Inside a wafer robot's turning skirt, a loose coil of vacuum tube winds and unwinds through 330 degrees. Design the fixed tray that it stands in.

Datum: the turning axis, and the plane of three M3 threads in the fixed housing.

1. The housing is a 74 mm cylinder. Its threads are radial and 120 degrees apart.
2. The tube is 3.2 mm thick. Its coil's mean radius varies from 40.5 to 48.5 mm, and its lowest turn lies about 7.5 mm above the datum plane.
3. The tube comes up from below on a shallow slope at radius 42.8 mm, centred 42 degrees clockwise of one thread, seen from above.
4. Turning parts pass at radius 54 mm. The tube leaves over the top, with its underside 34 mm above the datum plane.
5. The tube rubs on this part in a clean room, so wear must be low. The only load is the tube's weight.
6. Make 60 a year.

The tube slides at every turn, so I choose acetal, which has low friction and needs no grease. Moulding would need a tool that 60 a year cannot repay. The cup is turned; its slot is then milled and its holes drilled.

- A 74.1 bore slips over the housing. Its collar, 79 outside and 8 high below the floor, takes three radial 3.4 holes for M3 screws.
- The floor is 2 thick, with its top 6 above the screws.
- The outer wall is 1.5 thick and 106 across. Its inside radius of 51.5 leaves 1.4 beside the open coil, and its outside clears the turning parts by 1.
- The rim stands 31 above the screws, 3 below the departing tube.
- An arc slot 4.6 wide, spanning 44 degrees between its end centres, lets the tube rise gently. Its inner edge lies 1 outside the collar, so the tube passes freely below. Sharp edges would scrape the tube where it bears on them as the coil opens and closes, so the slot's are rounded by 0.5, above and below the floor.

CAD program (CadQuery, mm):

```python
"""Coil cup. The collar's lower edge lies on z = 0, so the plane of the screws is at z = 4.
The heights in the constants are the robot's, where that plane is at 229."""

import math
import cadquery as cq

UNIT_FLANGE = 74
COIL_CUP_D, COIL_CUP_WALL, COIL_CUP_Z, COIL_FLOOR_Z, COIL_COLLAR_D = 106, 1.5, (225, 260), (233, 235), 79  # the vacuum coil stands in this cup
COIL_SCREW_Z, COIL_SLOT = 229, (42.8, 108, 22, 4.6)  # the tube's way through its floor: radius, middle, half angle, width
COIL_SLOT_ROUND = 0.5  # on the slot's edges, above and below the floor
COIL_FOOT_AT = 150
CLEARANCE = {2: 2.4, 2.5: 2.9, 3: 3.4, 4: 4.5, 5: 5.5, 6: 6.6, 8: 9}
LEAD_IN = 0.4


def polar(r, angle):
    return r * math.cos(math.radians(angle)), r * math.sin(math.radians(angle))


def arc_slot(r, middle, half_angle, width, z0, z1):
    """A slot along an arc about the z axis, with round ends."""
    start, end = middle - half_angle, middle + half_angle
    inner, outer = r - width / 2, r + width / 2
    (sx, sy), (ex, ey) = polar(r, start), polar(r, end)
    (sdx, sdy), (edx, edy) = polar(width / 2, start - 90), polar(width / 2, end + 90)
    return (
        cq.Workplane("XY", origin=(0, 0, z0))
        .moveTo(*polar(outer, start))
        .threePointArc(polar(outer, middle), polar(outer, end))
        .threePointArc((ex + edx, ey + edy), polar(inner, end))
        .threePointArc(polar(inner, middle), polar(inner, start))
        .threePointArc((sx + sdx, sy + sdy), polar(outer, start))
        .close()
        .extrude(z1 - z0)
    )


(low, top), (under, floor), (r, middle, half_angle, width) = COIL_CUP_Z, COIL_FLOOR_Z, COIL_SLOT
bore, inside = UNIT_FLANGE + 0.1, COIL_CUP_D - 2 * COIL_CUP_WALL
height, floor_low, floor_top = top - low, under - low, floor - low

cup = (
    cq.Workplane("XZ")
    .polyline([
        (bore / 2, 0),
        (COIL_COLLAR_D / 2 - 0.3, 0),
        (COIL_COLLAR_D / 2, 0.3),
        (COIL_COLLAR_D / 2, floor_low),
        (COIL_CUP_D / 2 - 0.3, floor_low),
        (COIL_CUP_D / 2, floor_low + 0.3),
        (COIL_CUP_D / 2, height - 0.3),
        (COIL_CUP_D / 2 - 0.3, height),
        (inside / 2 + LEAD_IN, height),
        (inside / 2, height - LEAD_IN),
        (inside / 2, floor_top + 0.8),
        (inside / 2 - 0.8, floor_top),
        (bore / 2, floor_top),
    ])
    .close()
    .revolve(360, (0, 0, 0), (0, 1, 0))
    .cut(arc_slot(r, middle, half_angle, width, floor_low, floor_top))
)


def on_slot(edge):
    point = edge.positionAt(0.5)
    return abs(math.hypot(point.x, point.y) - r) < width / 2 + 0.1


cup = cup.edges("%CIRCLE").filter(on_slot).fillet(COIL_SLOT_ROUND)  # the tube bears on these as the coil opens and closes

screw_hole = (
    cq.Workplane("YZ", origin=(COIL_COLLAR_D / 2, 0, COIL_SCREW_Z - low))
    .circle(CLEARANCE[3] / 2)
    .extrude(-(COIL_COLLAR_D - bore))
)
for k in range(3):
    cup = cup.cut(screw_hole.rotate((0, 0, 0), (0, 0, 1), COIL_FOOT_AT + 120 * k))

result = cup
```
